Stacked sheets form the 75 mm long armature core of a two-pole brushed motor. Design the single sheet.

- It is pressed on a knurled shaft seat of 8.58 mm.
- It spins at up to 3400 r/min inside magnets of 35 mm bore, each pole covering 135 degrees. The air gap should be as small as series production allows, but not under 0.4 mm.
- The commutator has 11 bars, with one coil for each.
- Every slot takes 40 wires, 0.68 mm over the enamel, inside a 0.2 mm paper liner. A paper wedge 5 x 0.25 mm closes it under the tooth tips. Wires are laid in from outside, one by one.
- Flux per pole is 1.2 mWb. The teeth should stay near 1.7 T.
- 3,000,000 sheets a year.

At 3400 r/min a two-pole field reverses at only 57 Hz, so ordinary 0.5 mm electrical steel keeps the iron loss low. With millions of sheets a year, a progressive die is the obvious tool.

The disc is 34 mm across, which leaves a gap of 0.5 mm, a little over the minimum. Eleven slots match the bars. The teeth are of even width, 2.3 mm, so no part of them saturates first: about 4.1 teeth share a pole, and 1.2 mWb/(4.1 x 2.3 x 75 mm²) gives 1.7 T.

The slots run from radius 8.6 to 15.7 mm. Inside liner and wedge about 26 mm² remains, and 40 wires taken as squares fill 18.5 mm², or 71%. The root corners are rounded to 1.2 mm and the outer ones to 0.5 mm, so the paper can follow them. A 1.8 mm mouth passes the wire, and the tips beside it hold the wedge.

The bore is 8.5 mm, 0.08 mm under the shaft's crests.

CAD program (FreeCAD, mm):

```python
"""Lamination."""

import FreeCAD as App
import Part
from FreeCAD import Vector
import math

SLOTS = 11
PITCH = 360 / SLOTS
CORE_D, SHEET_T = 34, 0.5
CORE_BORE = 8.5
TOOTH_W, SLOT_ROOT, SLOT_TOP, SLOT_MOUTH = 2.3, 8.6, 15.7, 1.8
ROOT_R, TOP_R = 1.2, 0.5
CUT_OVER = 1  # cutters run past both faces of the sheet


def slope(angle):
    return math.tan(math.radians(angle))


def slot_half_width(x, inset=0):
    """Between teeth of even width, x from the axis."""
    return x * slope(PITCH / 2) - (TOOTH_W / 2 + inset) / math.cos(math.radians(PITCH / 2))


def corner_edges(shape, x):
    """The upright edges at x, on both sides of the slot."""
    return [e for e in shape.Edges
            if abs(e.CenterOfMass.x - x) < 1e-5 and abs(e.CenterOfMass.y) > 1e-3]


def slot(inset=0, mouth=False):
    """One slot, on +x, less an inset all round."""
    root, top = SLOT_ROOT + inset, SLOT_TOP - inset
    height = SHEET_T + 2 * CUT_OVER
    points = [Vector(x, side * slot_half_width(x, inset), -CUT_OVER)
              for x, side in ((root, -1), (top, -1), (top, 1), (root, 1))]
    outline = Part.Face(Part.makePolygon(points + points[:1]))
    body = outline.extrude(Vector(0, 0, height))
    body = body.makeFillet(ROOT_R - inset, corner_edges(body, root))
    body = body.makeFillet(TOP_R - inset, corner_edges(body, top))
    if mouth:
        corner = Vector(CORE_D / 2 - CORE_D / 8, -SLOT_MOUTH / 2, -CUT_OVER)
        body = body.fuse(Part.makeBox(CORE_D / 4, SLOT_MOUTH, height, corner)).removeSplitter()
    return body


opening = slot(mouth=True)
sheet = Part.makeCylinder(CORE_D / 2, SHEET_T)
sheet = sheet.cut(Part.makeCylinder(CORE_BORE / 2, SHEET_T + 2 * CUT_OVER, Vector(0, 0, -CUT_OVER)))
for i in range(SLOTS):
    sheet = sheet.cut(opening.rotated(Vector(0, 0, 0), Vector(0, 0, 1), i * PITCH))

result = sheet
Part.show(result)
```
